Behind the control desk of a driverless truck, five cables of 4 and 5 mm for joystick, key and stop button need something to be tied to, 200 mm left of the centre line, before they rise to the desk. Two upright plates, each 15 mm thick and with inner faces 740 apart, stand on either side and can be welded to; the place is dry under a cover, a fitter may pull on the part with 500 N at mid-length, and 20 trucks a year need one each.

A plain round bar does this job: a cable tie grips it anywhere along its length, and it has no edges to chafe the cables. I saw it from 16 mm S235 to 740 mm, so it fits between the two plates, and weld both ends.

The cables weigh almost nothing, so the fitter's hand decides the diameter. With welded ends, 500 N in the middle gives 500 × 740 / 8 = 46 Nm. On a 16 mm bar that is about 115 MPa, half the yield strength.

There are no holes or flats. The tie's friction holds the bundle in place, and its position can be adjusted when the harness is fitted.

The model, in CadQuery:

```python
"""Tail rail, drawn upright from its left end at z = 0; in the truck it lies across, and the centre line is at z = 370."""

import cadquery as cq

SIDE_T = 15
RAIL_D = 16
POST_Y = 385

t = 2 * (POST_Y - SIDE_T)

result = cq.Workplane("XY").circle(RAIL_D / 2).extrude(t)
```
